A bench-top dispensing machine has a bridge on two hollow aluminium columns. Their upper ends are open, and one column carries cables. Design the piece that closes a column's end.

- The column measures 26 mm across and 92 mm front to back. Its largest hollow is 18 x 33 mm.
- Measured from the column's inner face and front face, its end has M3 threads, 7 mm deep, at (11.5, 4) and (11.5, 88).
- The other column is a mirror image. One design should serve both.
- The beam between the columns stands 2 mm higher than their ends, and the top should run on without a step.
- It sees spilled glue, wiping and a resting hand. On the right column it also carries the drag chain, which rolls onto it from the beam's top at the end of the travel. The chain is 38 mm wide and lies 38.5 to 76.5 mm from the column's front face. There is no other load.
- 600 a year.

The 2 mm step to the beam's top sets the thickness, so this is a flat piece of 2 mm 5052-H32 sheet. Over a hollow only 18 mm wide, that is stiff enough for a hand, and the few chain links that lie on it weigh far less. It is laser cut, tumbled to take off the sharp edges, and anodised.

The outline repeats the column's 26 x 92 mm, with 1 mm corners. Two 3.4 mm holes take the M3 screws. They lie 4 mm from the front and back edges. Button heads, 5.7 mm across, stand above the sheet there, but the drag chain passes between them with over 8 mm to spare. Turned half round, the piece keeps its outline while its holes move to the mirrored column's threads, so one part number fits both sides.

The model, in FreeCAD:

```python
"""Column cap."""

import FreeCAD as App
import Part
from FreeCAD import Vector

DOWN = Vector(0, 0, -1)


def grid(xs, ys, zs):
    """Every point with one of the xs, ys and zs; a single number stands for itself."""
    xs, ys, zs = ((v,) if isinstance(v, (int, float)) else v for v in (xs, ys, zs))
    return [Vector(x, y, z) for x in xs for y in ys for z in zs]


def pair(half, about=0):
    return (about - half, about + half)


CLEARANCE = {3: 3.4, 4: 4.5, 5: 5.5, 6: 6.6, 8: 9.0}
PANEL = 2
COLUMN_W = 26
COLUMN_D = 92
CAP_SCREWS = grid(11.5, pair(42, COLUMN_D / 2), 0)


def drilled(shape, points, way, d, depth):
    return shape.cut([Part.makeCylinder(d / 2, depth, p, way * -1) for p in points])


def make_column_cap():
    cap = Part.makeBox(COLUMN_W, COLUMN_D, PANEL)
    corners = [e for e in cap.Edges if abs(e.CenterOfMass.z - PANEL / 2) < 1e-6]
    cap = cap.makeFillet(1, corners)
    return drilled(cap, CAP_SCREWS, DOWN, CLEARANCE[3], PANEL)


result = make_column_cap()
Part.show(result)
```
